Foam on a car wash brush wears out, and this strip holds it so that it can be slid out of the brush's core and replaced. Measured from the brush's axis, the core has a radius of 58 mm and is 2,000 mm long, with lengthwise grooves 14.8 mm round, centred at 46 mm, that open outward through a throat 9.2 mm wide; each strip carries two rows of 3 mm foam sheet, which begin at 64 mm and stand 7.5 degrees to either side of the groove's radius. The brush turns at 93 rpm, its drive can drag one strip's foam tips with 280 N, everything is wet with shampoo, and 3,600 strips are needed a year.

One constant section over 2 m, 3,600 times a year, calls for an extrusion. PVC resists shampoo, slides in an aluminium groove and takes glue. The strip is only sawn to length.

- The bead is 14.1 mm across and the neck 8.5 mm wide, 0.35 mm smaller than the groove all round, so that the full length slides in by hand. The bead still overlaps the 9.2 mm throat by about 2.4 mm a side.
- Two flags spread from the neck. Their outer faces lie against the inner faces of the foam sheets and give each a glued band 30 mm wide.
- At 280 N that band carries 280/(30 × 1,996) = 0.005 N/mm², so the glue is hardly loaded in shear. Peel is the harder load: the drag bends one row away from its flag and pulls at the band's outer edge with 280/1,996 = 0.14 N/mm, or with 280/200 = 1.4 N/mm if the foam catches over only 200 mm. The glue must therefore be chosen by its peel strength on wet PVC.
- Bead and neck are hollow, and their walls are about 1.5 mm thick like the flags, so that the profile cools evenly and stays straight.
- It is sawn to 1,996 mm at 20 °C, 2 mm short at each end of the core, so that the end flanges clamp the core and not the plastic. Over 2 m, PVC grows about 0.09 mm more than the aluminium core for each degree, so with only 0.35 mm at each end, some 7 degrees of warming would use up the 0.7 mm and the strip would push on the flanges. At 40 °C the 2 mm at each end still leave about 2 mm in all for the saw's tolerance.

The part in FreeCAD (millimetres):

```python
"""Top keder."""

import FreeCAD as App
import Part
from FreeCAD import Vector

CORE_D = 116
GROOVES = 12
KEDER_R = 46
GROOVE_D = 14.8
GROOVE_THROAT = 9.2
KEDER_PLAY, KEDER_WALL, KEDER_FLAG = 0.35, 1.5, 30  # the plastic strips that carry the foam
FOAM_T, FOAM_FOOT, FOAM_SPREAD = 3, 64, 90 / GROOVES
END_PLAY = 2  # at each end, at 20 °C: PVC grows more than the aluminium core
TOP_L = 2000
Z = Vector(0, 0, 1)


def keder_section(start, end):
    """A hollow bead for the core's groove, and two flags that spread from its neck; about the brush's axis, pointing to +x."""
    def omega(inset, reach):
        neck = GROOVE_THROAT / 2 - KEDER_PLAY - inset
        spread = App.Rotation(Z, FOAM_SPREAD)
        flag = [spread.multVec(Vector(r, -FOAM_T / 2 - inset, 0)) for r in (FOAM_FOOT - 1 + inset / 3, reach)]
        half = [(KEDER_R, neck), (CORE_D / 2 + 1 + inset / 3, neck), *[(p.x, p.y) for p in flag]]
        corners = half + [(u, -v) for u, v in half[::-1]]
        points = [Vector(u, v, start) for u, v in corners]
        flags = Part.Face(Part.makePolygon(points + points[:1])).extrude(Z * (end - start))
        bead = Part.makeCylinder(GROOVE_D / 2 - KEDER_PLAY - inset, end - start, Vector(KEDER_R, 0, start))
        return flags.fuse(bead).removeSplitter()
    return omega(0, FOAM_FOOT + KEDER_FLAG).cut(omega(KEDER_WALL, FOAM_FOOT + KEDER_FLAG + 1))


length = TOP_L

strip = keder_section(END_PLAY, length - END_PLAY).removeSplitter()

result = strip
Part.show(result)
```
